Two driven wheels carry an indoor robot, and each needs a tyre that grips smooth floors. All sizes are from the wheel's centre.

The hub's rim is 46.4 mm across and 19 mm wide. Round its middle runs a ridge 0.7 mm high, 2 mm wide on top and 3.6 mm at its foot. Six evenly spaced gaps, 4 mm wide, cut through the ridge. The axle lies 26 mm above the floor. The housing leaves 11.2 mm to each side of the middle and 30 mm of radius.

The motor gives up to 0.08 N m. A wheel carries up to 6 N running and 45 N when someone leans on the robot. The tyre must neither creep round the hub nor walk off it, and the robot turns on the spot. Make 20,000 a year.

TPE grips a smooth floor, and it stretches enough to come off its mould core and go over the hub's ridge, which is 47.8 mm across.

The bore is 46.0 mm, so it sits on the 46.4 mm rim with about 1 % of stretch. A groove inside takes the ridge and keeps the tyre from walking sideways. Six lugs, 3.95 mm wide, fill the ridge's gaps. At 0.08 N m each carries only 0.08 / 0.024 / 6 = 0.6 N, so the drive doesn't depend on friction.

The outside is 52 mm across, to suit the axle's height, and 20 mm wide. It is crowned: the edges lie 0.7 mm lower than the middle, which keeps the contact narrow when the robot turns on the spot. The tread is 22 oval pockets, 15 x 4 mm and 0.5 mm deep.

CAD program (FreeCAD, mm):

```python
"""Tyre."""

import FreeCAD as App
import Part
from FreeCAD import Vector

WHEEL_D = 52
TYRE_W = 20
RIM_D = 46.4
TREADS, TREAD = 22, (15, 4, 0.5)
SPOKES = 6
TYRE_KEY = 4
TYRE_STRETCH = 0.4

O, Z = Vector(0, 0, 0), Vector(0, 0, 1)


def tyre_key(radius, width):
    """A gap in the hub's ridge, and the lug of the tyre that fills it."""
    return Part.makeBox(1.5, width, 3.9, Vector(radius, -width / 2, -1.95))


r, bore, w = WHEEL_D / 2, (RIM_D - TYRE_STRETCH) / 2, TYRE_W / 2
crown = Part.Arc(Vector(r - 0.7, 0, -w), Vector(r, 0, 0), Vector(r - 0.7, 0, w)).toShape()
inside = Part.makePolygon([Vector(x, 0, z) for x, z in (
    (r - 0.7, w), (bore - 0.15, w), (bore, 1.9), (bore + 0.7, 1.1),
    (bore + 0.7, -1.1), (bore, -1.9), (bore - 0.15, -w), (r - 0.7, -w))])
tyre = Part.Face(Part.Wire([crown] + inside.Edges)).revolve(O, Z, 360)

# the floor of a tread follows the crown; the half turn keeps the seam out of it
ellipse = Part.Ellipse(Vector(r - 2, 0, TREAD[0] / 2), Vector(r - 2, TREAD[1] / 2, 0), Vector(r - 2, 0, 0))
tread = Part.Face(Part.Wire([ellipse.toShape()])).extrude(Vector(3, 0, 0))
tread = tread.cut(tyre.rotated(O, Z, 180).translated(Vector(-TREAD[2], 0, 0)))
tyre = tyre.cut([tread.rotated(O, Z, (i + 0.5) * 360 / TREADS) for i in range(TREADS)])

key = tyre_key(RIM_D / 2 + 0.02, TYRE_KEY - 0.05)
tyre = tyre.fuse([key.rotated(O, Z, i * 360 / SPOKES) for i in range(SPOKES)]).removeSplitter()

result = tyre
Part.show(result)
```
